An instrument rack on a moving gantry has two rectangular hoops, front and rear, joined by a sheet shell. Design the hoop's horizontal member, used at both top and bottom.

- Hoop, outside: 600 mm wide and 424 mm high. The uprights are 35 mm square tube with 2 mm walls, joined at the corners by welding all round.
- The rack weighs about 30 kg loaded. It stands on two supports 300 mm apart, centred, and a shelf bolts on top at the same spacing.
- M6 screws pass right through the member at those points, inside sleeves of 12 mm outside diameter that are welded in.
- The hoops are in plain view and get powder-coated. No open tube ends.
- Eight a year.

The uprights settle the section: the same 35 x 35 x 2 square tube in 6063-T6, so that the corners meet wall to wall. I saw both ends at 45°, with 600 mm over the long side. The mitre closes the tube without caps and gives one even weld line at each corner.

Strength is no issue. Half of one hoop's 150 N comes down each upright, 132 mm outside the support: 10 N m on the 1,810 mm³ left at the sleeve holes is 5.5 MPa.

Two 12.3 mm holes go through both walls, 300 mm apart, and leave the sleeves 0.3 mm to slide in before welding.

Once the last corner is welded the hoop is sealed, and hot air would blow through the molten bead. A 3 mm vent in the middle of the inner wall lets it out. It opens into the hoop, not on an outer face.

The model, in build123d:

```python
"""Rack rail."""

from collections import namedtuple
from math import radians, tan
from build123d import *

X = Vector(1, 0, 0)
SIDES = (-1, 1)
CUT = Mode.SUBTRACT
DRILL_POINT = 140
Bore = namedtuple("Bore", "at along d depth pitch head sink ream", defaults=(0, 0, 0, False))
Bore.__doc__ = "A hole from its mouth: pitch if tapped, head and sink if counterbored (no sink: countersunk)."


def holes(points, along, d, depth, **more):
    return [Bore(Vector(p), Vector(along), d, depth, **more) for p in points]


def row(count, pitch):
    return [(k - (count - 1) / 2) * pitch for k in range(count)]


RACK_W = 600
RACK_TUBE = 35
RACK_T = 2
RACK_BOLTS = row(2, 300)
RACK_SLEEVE_D = 12
RACK_VENT = 3  # lets the air out of the hoop while it is welded shut
RACK_RAIL_HOLES = holes([(RACK_TUBE / 2, 0, z) for z in RACK_BOLTS], -X, RACK_SLEEVE_D + 0.3, RACK_TUBE) + holes([(-RACK_TUBE / 2, 0, 0)], X, RACK_VENT, RACK_T)


def about(size, middle=0):
    return middle - size / 2, middle + size / 2


def slab(w, d, r, zs, x=0, y=0, mode=Mode.ADD):
    with BuildSketch(Plane((x, y, zs[0]))) as outline:
        RectangleRounded(w, d, r)
    extrude(outline.sketch, zs[1] - zs[0], mode=mode)


def pilot(hole):
    """Diameter and depth of the drill that opens a hole."""
    if hole.pitch:
        return round(hole.d - hole.pitch + 0.01, 1), hole.depth + 3 * hole.pitch
    return (round(hole.d - 0.2, 1), hole.depth + 1) if hole.ream else (hole.d, hole.depth)


def drill(bores):
    tools = []
    for hole in bores:
        mouth, (d, depth) = Plane(hole.at, z_dir=hole.along), pilot(hole)
        section = [(0, 0), (max(hole.head, hole.d) / 2, 0)]
        if hole.head:
            section += [(hole.head / 2, hole.sink), (hole.d / 2, hole.sink)] if hole.sink else [(hole.d / 2, (hole.head - hole.d) / 2)]
        section += [(hole.d / 2, hole.depth)] + [(d / 2, hole.depth), (d / 2, depth)] * (d < hole.d) + [(0, depth + d / 2 / tan(radians(DRILL_POINT / 2)))]
        tools.append(Solid.revolve(Face(Wire.make_polygon([mouth.from_local_coords((r, 0, z)) for r, z in section])), 360, Axis(hole.at, hole.along)))
    add(tools, mode=CUT)


def box_tube(w, h, wall, zs):
    slab(w, h, 2 * wall, zs)
    slab(w - 2 * wall, h - 2 * wall, wall, zs, mode=CUT)


def mitred(length):
    """The outer side of the frame lies toward +x."""
    box_tube(RACK_TUBE, RACK_TUBE, RACK_T, about(length))
    for s in SIDES:
        split(bisect_by=Plane((0, 0, s * (length - RACK_TUBE) / 2), z_dir=(1, 0, -s)))


with BuildPart() as tube:
    mitred(RACK_W)
    drill(RACK_RAIL_HOLES)

result = tube.part
```
